Eight of these screws hold the two caps of an air cylinder to its barrel, and each also offers the machine builder an M6 thread for mounting; that makes 160,000 a year. Taking the seat under the head as zero, the cap has a 10.2 mm well rising 24 mm to the mounting face, and a 6.4 mm hole through a 6 mm floor below. The barrel's M6 thread follows, 17 mm deep. The builder's screw comes in from the mounting face and reaches 16 mm down. The screw is tightened to 6 N m, about 5.5 kN; proof pressure pulls 396 N and the cylinder's thrust 264 N. Nothing may stand above the mounting face.

Both threads share one axis, so I make the head long and tap it. It is 9.8 mm across and 23.5 mm high, which fills the well and ends 0.5 mm below the mounting face.

At 160,000 a year cold heading is the process, in 23MnB4, hardened to class 8.8 and plated. The outer thread is rolled. The shank is 20 mm long: 6 through the cap's floor and 14 in the barrel, over two diameters in aluminium.

The drive must not block the inner thread. A hexagon socket 6.1 mm across flats takes a 6 mm key and still lets an M6 screw pass. It is 3.5 mm deep, and the M6 thread runs on from there to 18 mm. The builder's screw reaches 15.5 mm into the head, so 12 mm of it engages.

The head bears on 43 mm² round the 6.4 mm hole, or 127 MPa at full clamp.

The model, in CadQuery:

```python
"""Cap screw. Its long head carries the M6 mounting thread behind the socket."""

from math import cos, radians, tan
import cadquery as cq

EDGE = 0.5
M6 = 6
M6_CORE = 5
HEAD_D, HEAD_L, KEY_AF, KEY_DEPTH = 9.8, 23.5, 6.1, 3.5  # for a 6 key, lengths
SHANK_L, MOUNT_TAP, MOUNT_DEPTH = 20, 18, 20


def drilled(d, top, depth):
    """A blind hole toward -z, with the point of a 140 degree drill."""
    return (
        cq.Workplane("XZ")
        .polyline([(0, top), (d / 2, top), (d / 2, top - depth), (0, top - depth - d / 2 * tan(radians(20)))])
        .close()
        .revolve(360, (0, 0, 0), (0, 1, 0))
    )


screw = (
    cq.Workplane("XY")
    .circle(HEAD_D / 2)
    .extrude(HEAD_L)
    .union(cq.Workplane("XY").circle(M6 / 2).extrude(-SHANK_L))
    .faces("<Z or >Z")
    .edges()
    .chamfer(EDGE)
    .faces(">Z")
    .workplane()
    .polygon(6, KEY_AF / cos(radians(30)))
    .cutBlind(-KEY_DEPTH)
    .faces(">Z")
    .workplane()
    .circle(M6 / 2)
    .cutBlind(-MOUNT_TAP)
    .cut(drilled(M6_CORE, HEAD_L, MOUNT_DEPTH))
)

result = screw
```
